The thumb of a powered prosthetic hand swings 50° on an axle that passes through both side plates and sticks out on one side to hold it. Distances run outward from the flange of the bush on the thumb's side.

- Two flanged plastic bushes, 6 mm bore, 6 mm long; the flanges' outer faces are 42 mm apart.
- Thumb plate: 5 mm thick, reamed 6 mm hole, inner face at 9.45 mm. It must not tilt or work loose on the axle.
- Between bush and thumb plate a link moves past, coming within 6 mm of the axis. Its pull acts 7.3 mm from the flange.
- Link pull: 550 N in each full grip; 1.7 kN if the thumb alone is forced open.
- End play of about 0.15 mm on each side.
- The far end must come free for service; 5 mm of room there.
- Greased, under a glove. 200 a year.

Bending outside the bush governs. A full grip gives 550 N × 7.3 mm / 21 mm³ = 190 MPa at the bush's edge. The forced case gives 590 MPa there and more inside the bush, close to the yield of 42CrMo4 at 30 HRC. A severe blow may therefore leave it slightly bent, and the 6 mm bushes allow no thicker journal. Mild steel would bend for good.

Between bush and thumb the axle swells to a 9 mm collar, which still clears the link by 1.5 mm. The collar is also a shoulder: the thumb plate is pressed on against it, on a seat of 6.03 mm, and so stays square.

The journal is 5.98 mm and runs through both bushes. A groove at the far end takes a standard clip, so the axle draws out with the thumb. It is turned from steel hardened as bought, which avoids distortion after machining.

The part in FreeCAD (millimetres):

```python
"""Thumb axle. z runs along it from midway between the side plates, with the thumb toward -z.
The outer face of the flange on the thumb's side, from which the distances run, is at z = -21."""

import FreeCAD as App
import Part
from FreeCAD import Vector

CHEEK_X, CHEEK_THICK = 14, 6  # the side plates; their inner faces are at z = -14 and 14
CHEEK_OUT = CHEEK_X + CHEEK_THICK
AXLE_D = 6
AXLE_PLAY = 0.02
PRESS = 0.03
BUSH_FLANGE = 1
END_PLAY = 0.15
AXLE_CLIP = (5, 0.7)
CLIP_PLAY = 0.05
PLATE_THICK = 5
INDEX_X = -CHEEK_OUT - BUSH_FLANGE - END_PLAY - PLATE_THICK
LINK_THICK = 4
LINK_X = INDEX_X - END_PLAY - LINK_THICK
THUMB_X = LINK_X - END_PLAY - PLATE_THICK
CLIP_X = CHEEK_OUT + BUSH_FLANGE + END_PLAY


def turned(*outline):
    """Revolves an outline of (radius, z) about the z axis."""
    points = [Vector(radius, 0, z) for radius, z in outline]
    section = Part.Face(Part.makePolygon(points + points[:1]))
    return section.revolve(Vector(0, 0, 0), Vector(0, 0, 1), 360)


def clip_end(radius, at, groove_d, clip):
    """The end of a pin's outline: the groove for a DIN 6799 clip, and a lead-in."""
    flank = at + clip + CLIP_PLAY
    return [(radius, at), (groove_d / 2, at), (groove_d / 2, flank), (radius, flank), (radius, flank + 1.1), (radius - 0.4, flank + 1.5), (0, flank + 1.5)]


r, seat, collar_from, collar_to = (AXLE_D - AXLE_PLAY) / 2, (AXLE_D + PRESS) / 2, THUMB_X + PLATE_THICK, -CLIP_X
axle = turned((0, THUMB_X), (seat - 0.3, THUMB_X), (seat, THUMB_X + 0.6), (seat, collar_from), (4.5, collar_from), (4.5, collar_to), (r, collar_to),
              *clip_end(r, CLIP_X, *AXLE_CLIP))

result = axle
Part.show(result)
```
